Cables from a sensor box at the top of a fork truck's mast have to come down to the body, out of sight and out of harm's way. This post guides them and also holds a limit switch.

Heights are from the post's foot. Depths are rearwards from the plane it is mounted on.
- Two flat pads in that plane have M6 threads on the centre line, 30 and 730 mm up.
- The foot hides inside the body, whose top opening is 40 mm wide and 39 mm deep. The upper end must reach into the sensor box, whose floor is 767 mm up and has a similar opening.
- An M18 × 1 switch on the centre line, 563 mm up, points forwards. Its lock nut sits on the post's front, and 15 mm of its barrel lies behind the mounting plane.
- Two leads, 6 and 4 mm thick, run down from the box and the switch.

It carries no load but an occasional shove. Indoor use, 200 a year, fitted from behind with a hex key.

A closed duct that is also a bracket points to square tube. I take 38.1 mm steel tube with a 3 mm wall, the largest that passes the 40 × 39 mm openings. Inside it is 32.1 mm square. The switch's barrel takes 12 mm of that depth, and 20 mm is left for its lead to turn down beside the other one.

The tube is sawn to 775 mm, so its upper end stands just inside the sensor box and no lead shows between the two. The leads run out over the sawn ends and past the holes, where sharp edges would cut into their sheaths. So the inner edges of both ends have a 0.5 mm chamfer, and all holes are deburred inside before the leads go in.

Each fixing needs two holes in line: 6.6 mm in the front wall for the M6 screw, and 12 mm in the rear wall for its 10 mm head and the key. The screws then clamp only the front wall, and the tube isn't squeezed flat. The switch screws into an M18 × 1 thread in the front wall. Three turns locate it and its nut locks it. The rear of the post stays plain except for the two access holes.

CAD program (CadQuery, mm):

```python
"""Sensor post. Duct for the leads of the sensor box and of the top switch.

The origin lies at the post's foot, on the tube's axis. +x points forwards, so the mounting plane is x = POST_W / 2.
The constants in Z are heights from the floor; the foot stands at POST_Z.
"""

import cadquery as cq

CLEAR = {3: 3.4, 4: 4.5, 5: 5.5, 6: 6.6, 8: 9, 10: 11, 12: 13, 16: 17}
POST_W, POST_WALL, POST_Z, POST_TOP, POST_SCREW_Z = 38.1, 3, 1215, 1990, (1245, 1945)
TOP_SWITCH_Z = 1778  # the switch sees a crossbar of the rising inner mast over the last 60 mm of its stroke
END_BREAK = 0.5  # chamfer inside both ends, where the leads pass

length = POST_TOP - POST_Z
bore_w = POST_W - 2 * POST_WALL
bore = cq.Workplane("XY").rect(bore_w, bore_w).extrude(length).edges("|Z").fillet(1)
mid_wall = (POST_W - POST_WALL) / 2
inner_edges = cq.selectors.BoxSelector(
    (-mid_wall, -mid_wall, -1), (mid_wall, mid_wall, length + 1), boundingbox=True
)

front = cq.Workplane("YZ", origin=(POST_W / 2, 0, 0))
back = cq.Workplane("YZ", origin=(-POST_W / 2, 0, 0))
screws = [(0, z - POST_Z) for z in POST_SCREW_Z]

post = (
    cq.Workplane("XY")
    .rect(POST_W, POST_W)
    .extrude(length)
    .edges("|Z")
    .fillet(POST_WALL + 1)
    .cut(bore)
    .faces("<Z or >Z")
    .edges(inner_edges)
    .chamfer(END_BREAK)
)

# all holes are deburred inside, for the leads' sake
post = (
    post.copyWorkplane(front)
    .pushPoints(screws)
    .circle(CLEAR[6] / 2)
    .cutBlind(-POST_WALL)
    .copyWorkplane(back)
    .pushPoints(screws)
    .circle(12 / 2)  # the screw's head passes
    .cutBlind(POST_WALL)
    .copyWorkplane(front)
    .pushPoints([(0, TOP_SWITCH_Z - POST_Z)])
    .circle(18 / 2)  # M18 x 1
    .cutBlind(-POST_WALL)
)

result = post
```
